At the front of a model car, one piece closes the bonnet as its radiator, and carries two headlamps and the battery tray. Datums are the centre plane and the bonnet's bottom and front edges. The bonnet, of 1 mm sheet, is 69 mm wide and 48.5 mm high outside, with 7 mm top corners. M2 screws pass through its sides 9.5 and 37.5 mm up, 4 mm behind the front edge. The lamps have 12.95 mm bodies, reaching 13 mm behind a 15 mm rim that is 1 mm thick; they sit 44 mm either side, 24.5 mm up. The tray, 57 mm wide and centred, butts against the back with two M2 threads 23 mm either side, 15 mm up, and weighs under 50 g. Handled often, indoors; 400 a year.

The lamps sit outside the bonnet's walls, and the side screws need something to bite on behind the front. Ears, front plate and cheeks are therefore milled from one block of 6061 and left bright. A folded sheet would offer the M2 screws too little thread.

The front plate is 6 mm thick and follows the bonnet's outline. Two cheeks reach 8 mm back inside the bonnet, with 0.15 mm of room at each side. They are 4.35 mm thick, so an M2 x 5 screw through the sheet gets 3.85 mm of thread.

The ears are 17 mm high and have 13 mm holes for the lamps, with recesses 15.5 mm wide and 1 mm deep, so the rims lie flush.

Nine upright slots make the radiator. They are 3.2 mm wide, which a 3 mm cutter can mill, with 2.8 mm bars between. They end above the tray's two 2.2 mm screw holes.

The part in CadQuery (millimetres):

```python
"""Grille. X = 0 is the centre plane; the bonnet's bottom edge is at Y = 21.5 and its front edge at Z = 319, with +Z forward."""

import cadquery as cq

SIDES = (-1, 1)
CLEAR = {1.6: 1.8, 2: 2.2, 2.5: 2.7, 3: 3.2}
RAIL_HI = 21.5
SHEET = 1
BONNET_X = 33.5
BONNET_Y = 69
BONNET_R = 6
GRILLE_Z = 319
GRILLE_T = 6
LAMP_X = 44
LAMP_Y = 46
TRAY_Y = 32
TRAY_H = 9
NEST = 0.15

GRILLE_BOLTS = [(y, GRILLE_Z - 4) for y in (31, 59)]
LAMPS = [(s * LAMP_X, LAMP_Y) for s in SIDES]
TRAY_BOLTS = [(s * 23, TRAY_Y + TRAY_H / 2) for s in SIDES]

back = cq.Workplane("XY", origin=(0, 0, GRILLE_Z))

# The bonnet's inside section, grown by one sheet
top = BONNET_Y + SHEET
grille = (
    back.center(0, (RAIL_HI + top) / 2)
    .rect(2 * (BONNET_X + SHEET), top - RAIL_HI)
    .extrude(GRILLE_T)
    .edges("|Z")
    .edges(">Y")
    .fillet(BONNET_R + SHEET)
)

# ears for the lamps
ears = (
    back.pushPoints([(s * (30 + LAMP_X) / 2, LAMP_Y) for s in SIDES])
    .slot2D(LAMP_X - 30 + 17, 17)
    .extrude(GRILLE_T)
)
grille = grille.union(ears)
grille = (
    grille.faces(">Z")
    .workplane(origin=(0, 0, 0))
    .pushPoints(LAMPS)
    .cboreHole(13, 15.5, 1)
)

# slots
slots = (
    back.pushPoints([(x, (44 + 62) / 2) for x in range(-24, 25, 6)])
    .slot2D(62 - 44 + 3.2, 3.2, 90)
    .extrude(GRILLE_T)
)
grille = grille.cut(slots)

# cheeks that enter the bonnet
cheek_y = (RAIL_HI + 2.5, BONNET_Y - BONNET_R)
cheeks = (
    back.pushPoints([(s * (BONNET_X - (4.5 + NEST) / 2), sum(cheek_y) / 2) for s in SIDES])
    .rect(4.5 - NEST, cheek_y[1] - cheek_y[0])
    .extrude(-8)
)
grille = grille.union(cheeks)

bolts = (
    cq.Workplane("YZ")
    .pushPoints(GRILLE_BOLTS)
    .circle(2 / 2)
    .extrude(BONNET_X + SHEET, both=True)
)
grille = grille.cut(bolts)
grille = (
    grille.faces(">Z")
    .workplane(origin=(0, 0, 0))
    .pushPoints(TRAY_BOLTS)
    .hole(CLEAR[2])
)

result = grille
```
